House the air piston and two swinging jaws of a small gripper: 7 bar, -5 to +60 °C, 2,000 a year. Datum: base centre; x across, y rearward, z up.

- Magnetic 20 mm piston with a 15 mm stop boss, topping out at z 23. Cap 21.94 × 4 from z 2.5, on a 22 × 1 circlip.
- Rod 7.96; U-cup 8 × 12 × 2.6.
- Jaws 11.985 thick, a 0.15 liner each side, reaching down to z 32.9. Spindles 4.47 along y at x ±15, z 39.5; rear heads 6 × 1; M3 set screws at y ±9.5.
- M5 bracket screws: left side y ±7.5, z 18.5; rear x ±17.5, z 25; base (17.5, -8), (-17.5, 8).
- 3 mm dowels: rear x ±17.5, z 13; base (17.5, 8), (-17.5, -8).
- Two M5 air fittings; 4 mm switches in both narrow sides.

Each jaw brings 100 N and 2.2 N m. Room: 50 × 30 × 55 mm.

The switches want a long groove in each narrow side, so I extrude the 45 × 26 mm section in 6061-T6 with grooves 4.2 wide and 4.7 deep. Each body is sawn to 50 mm, bored and milled. Hard anodising gives the rod and the piston seal a hard track.

The slot is 12.45 mm wide: jaw, two liners and 0.165 mm of play. Its floor at z 31.5 stays 1.4 mm below the jaws and leaves an 8.5 mm rod guide, with the U-cup's groove inside it.

Behind the bore the wall is 3 mm, too thin for a 5 mm deep port. Both ports go in the right side. The lower passage enters at z 8, where a cone eases the piston seal past it. The upper one runs above the bore and drops through a 2 mm riser just outside the stop boss.

Rear recesses 1.2 mm deep sink the spindle heads below the mounting face.

The model, in CadQuery:

```python
"""Body."""

import math
import cadquery as cq

M3, M4, M5 = 3, 4, 5
PITCH = {M3: 0.5, M4: 0.7, M5: 0.8}
DRILL_POINT = 140  # floor of blind holes
THREAD_CHAMFER = {M3: 0.2, M4: 0.3, M5: 0.3}
TAP_ROOM = 1.5  # core hole under a blind thread
LEAD_IN = 0.3
EDGE_BREAK = 0.2
PIVOT_X = 15
PIVOT_Z = 39.5
FINGER_SEAT_W = 12  # the user's finger takes the jaw in a slot of this width
PIVOT_D = 4.5
SPINDLE_HEAD_D = 6  # stops the spindle flush with the front face
PLATE_T = 0.15
SIDE_PLAY = 0.15
BODY_W = 45
BODY_T = 26
BODY_H = 50
BODY_CORNER_R = 0.5
SLOT_W = FINGER_SEAT_W + 2 * PLATE_T + SIDE_PLAY
SLOT_FLOOR = 31.5
SENSOR_GROOVE_W = 4.2  # for 4 mm cylinder switches
SENSOR_GROOVE_DEPTH = 4.7
SENSOR_GROOVE_R = 1
SET_SCREW_Y = 9.5
MOUNT_DEPTH = 8  # M5 mounting threads on three sides
SIDE_MOUNT_PITCH = 15
SIDE_MOUNT_Z = 18.5
MOUNT_PITCH_X = 35  # rear face and base
REAR_MOUNT_Z = 25
BASE_MOUNT_PITCH_Y = 16
DOWEL_D = 3  # ISO 8734 pins locate the gripper by its base or its rear face
DOWEL_CORE_D = DOWEL_D - 0.2
DOWEL_DEPTH = 3.5
REAM_ROOM = 0.5
REAR_DOWEL_Z = 13
HEAD_SEAT_D = SPINDLE_HEAD_D + 0.5
HEAD_SEAT_DEPTH = 1.2  # keeps the spindles' heads under the rear mounting face
PORT_DEPTH = 5  # M5 x 0.8 air ports in the right side
PORT_PITCH = 13
OPEN_PORT_Z = 8
CLOSE_PORT_Z = 25
PASSAGE_D = 1.5
RISER_D = 2  # joins the closing port's passage to the bore's end
RISER_X = 5.5
BORE_D = 20
BORE_END = 23
BORE_LEAD_D = 21  # cone that eases the piston seal in past the lower passage
BORE_LEAD_END = 10
CAP_BORE_D = 22
CAP_BORE_LEAD = 0.8
SEAL_LEAD_ANGLE = 25
CAP_PLAY = 0.2
CLIP_Z = 1.5
CLIP_GROOVE_D = 23  # DIN 472 groove for a 22 bore
CLIP_GROOVE_W = 1.2  # the standard's 1.1 to 1.24 once coated
CLIP_GROOVE_LEAD = 0.6  # eases the cap's O-ring past the groove's unloaded edge
GUIDE_D = 8  # hard anodised; the rod bears on a land of 1.5 under the U-cup and one of 3.5 over it
CUP_GROOVE_Z = 24.7
CUP_GROOVE_D = 12
CUP_GROOVE_W = 3
CLIP_T = 1
CAP_T = 4
SEAL_LEAD_SLOPE = math.tan(math.radians(SEAL_LEAD_ANGLE))
CAP_Z = CLIP_Z + CLIP_T
CAP_BORE_END = CAP_Z + CAP_T + CAP_PLAY
HEAD_SEAT_CHAMFER = LEAD_IN + HEAD_SEAT_DEPTH - (HEAD_SEAT_D - PIVOT_D) / 2  # on the same cone as the lead-in below it
SIDES = (-1, 1)
SIDE_MOUNTS = [(-BODY_W / 2, s * SIDE_MOUNT_PITCH / 2, SIDE_MOUNT_Z) for s in SIDES]
REAR_MOUNTS = [(s * MOUNT_PITCH_X / 2, BODY_T / 2, REAR_MOUNT_Z) for s in SIDES]
BASE_MOUNTS = [(s * MOUNT_PITCH_X / 2, -s * BASE_MOUNT_PITCH_Y / 2, 0) for s in SIDES]
REAR_DOWELS = [(x, y, REAR_DOWEL_Z) for x, y, _ in REAR_MOUNTS]
BASE_DOWELS = [(x, -y, z) for x, y, z in BASE_MOUNTS]
PORTS = [(BODY_W / 2, PORT_PITCH / 2, OPEN_PORT_Z), (BODY_W / 2, -PORT_PITCH / 2, CLOSE_PORT_Z)]
PASSAGE_DEPTH = BODY_W / 2 - RISER_X
RISER = (RISER_X, -PORT_PITCH / 2, BORE_END)
RISER_DEPTH = CLOSE_PORT_Z + RISER_D / 2 - BORE_END
SET_SCREW_DEPTH = BODY_W / 2 - PIVOT_X

# planes that look out of the body
LEFT, RIGHT, FRONT, REAR, BASE = "ZY", "YZ", "XZ", "ZX", "YX"


def mouths(part, points, outward):
    """Hole positions on a face that looks along outward."""
    face = cq.Workplane(outward, origin=points[0])
    local = [face.plane.toLocalCoords(cq.Vector(*point)) for point in points]
    return part.copyWorkplane(face).pushPoints(local)


def core_d(thread):
    return thread - PITCH[thread]


def point_length(d):
    return d / 2 / math.tan(math.radians(DRILL_POINT / 2))


def chamfered_hole(part, points, outward, d, chamfer, depth):
    return mouths(part, points, outward).cskHole(d, d + 2 * chamfer, 90, depth)


def thread_hole(part, points, outward, thread, depth):
    return chamfered_hole(part, points, outward, thread, THREAD_CHAMFER[thread], depth)


def drilled_hole(part, points, outward, d, depth):
    """A blind hole that ends in the drill's point."""
    drill = (
        cq.Workplane("XZ")
        .polyline([(0, 0), (d / 2, 0), (d / 2, -depth), (0, -depth - point_length(d))])
        .close()
        .revolve(360, (0, 0, 0), (0, 1, 0))
        .val()
    )
    return mouths(part, points, outward).cutEach(lambda loc: drill.moved(loc), True)


def blind_thread(part, points, outward, thread, depth, room=TAP_ROOM):
    """A chamfered thread, with its core hole below it."""
    part = thread_hole(part, points, outward, thread, depth)
    return drilled_hole(part, points, outward, core_d(thread), depth + room)


def bore_profile():
    """Radius and height along the cylinder, from the base to the slot's floor."""
    flare = CAP_BORE_LEAD * SEAL_LEAD_SLOPE
    clip_flare = CLIP_GROOVE_LEAD * SEAL_LEAD_SLOPE
    clip_end = CLIP_Z + CLIP_GROOVE_W
    cup_end = CUP_GROOVE_Z + CUP_GROOVE_W
    return [
        (CAP_BORE_D / 2 + flare, 0),
        (CAP_BORE_D / 2, CAP_BORE_LEAD),
        # circlip groove
        (CAP_BORE_D / 2, CLIP_Z),
        (CLIP_GROOVE_D / 2, CLIP_Z),
        (CLIP_GROOVE_D / 2, clip_end),
        (CAP_BORE_D / 2 + clip_flare, clip_end),
        (CAP_BORE_D / 2, clip_end + CLIP_GROOVE_LEAD),
        # cylinder
        (CAP_BORE_D / 2, CAP_BORE_END),
        (BORE_LEAD_D / 2, CAP_BORE_END),
        (BORE_D / 2, BORE_LEAD_END),
        (BORE_D / 2, BORE_END),
        # rod guide with its U-cup groove
        (GUIDE_D / 2 + EDGE_BREAK, BORE_END),
        (GUIDE_D / 2, BORE_END + EDGE_BREAK),
        (GUIDE_D / 2, CUP_GROOVE_Z),
        (CUP_GROOVE_D / 2, CUP_GROOVE_Z),
        (CUP_GROOVE_D / 2, cup_end),
        (GUIDE_D / 2, cup_end),
        (GUIDE_D / 2, SLOT_FLOOR - LEAD_IN),
        (GUIDE_D / 2 + LEAD_IN, SLOT_FLOOR),
    ]


# the extruded section, with a sensor groove in each narrow side
sensor_grooves = (
    cq.Workplane("XY")
    .pushPoints([(s * BODY_W / 2, 0) for s in SIDES])
    .rect(2 * SENSOR_GROOVE_DEPTH, SENSOR_GROOVE_W)
    .extrude(BODY_H)
    .edges("|Z")
    .fillet(SENSOR_GROOVE_R)
)
slot = cq.Workplane("XY", origin=(0, 0, SLOT_FLOOR)).box(BODY_W, SLOT_W, BODY_H, centered=(True, True, False))
body = (
    cq.Workplane("XY")
    .box(BODY_W, BODY_T, BODY_H, centered=(True, True, False))
    .cut(sensor_grooves)
    .edges("(<X or >X) and |Z")
    .fillet(BODY_CORNER_R)
    .cut(slot)
    .faces(">Z")
    .edges()
    .chamfer(EDGE_BREAK)
)

# cylinder, rod guide, and the grooves for circlip and U-cup
bore = (
    cq.Workplane("XZ")
    .polyline([(0, 0), *bore_profile(), (0, SLOT_FLOOR)])
    .close()
    .revolve(360, (0, 0, 0), (0, 1, 0))
)
body = body.cut(bore)

# spindle seats through both cheeks, entered from the rear, and their set screws
head_seats = [(s * PIVOT_X, BODY_T / 2, PIVOT_Z) for s in SIDES]
spindle_seats = [(x, y - HEAD_SEAT_DEPTH, z) for x, y, z in head_seats]
spindle_ends = [(x, -y, z) for x, y, z in head_seats]
body = chamfered_hole(body, head_seats, REAR, HEAD_SEAT_D, HEAD_SEAT_CHAMFER, HEAD_SEAT_DEPTH)
body = chamfered_hole(body, spindle_seats, REAR, PIVOT_D, LEAD_IN, BODY_T)
body = chamfered_hole(body, spindle_ends, FRONT, PIVOT_D, EDGE_BREAK, BODY_T)
for side, outward in zip(SIDES, (LEFT, RIGHT)):
    set_screws = [(side * BODY_W / 2, s * SET_SCREW_Y, PIVOT_Z) for s in SIDES]
    body = thread_hole(body, set_screws, outward, M3, SET_SCREW_DEPTH)

# mounting threads and dowel holes
for points, outward in ((SIDE_MOUNTS, LEFT), (REAR_MOUNTS, REAR), (BASE_MOUNTS, BASE)):
    body = blind_thread(body, points, outward, M5, MOUNT_DEPTH)
for points, outward in ((REAR_DOWELS, REAR), (BASE_DOWELS, BASE)):
    body = chamfered_hole(body, points, outward, DOWEL_D, LEAD_IN, DOWEL_DEPTH)
    body = drilled_hole(body, points, outward, DOWEL_CORE_D, DOWEL_DEPTH + REAM_ROOM)

# air ports and their passages into the two chambers
body = blind_thread(body, PORTS, RIGHT, M5, PORT_DEPTH)
body = drilled_hole(body, PORTS, RIGHT, PASSAGE_D, PASSAGE_DEPTH)
body = drilled_hole(body, [RISER], BASE, RISER_D, RISER_DEPTH)

result = body
```
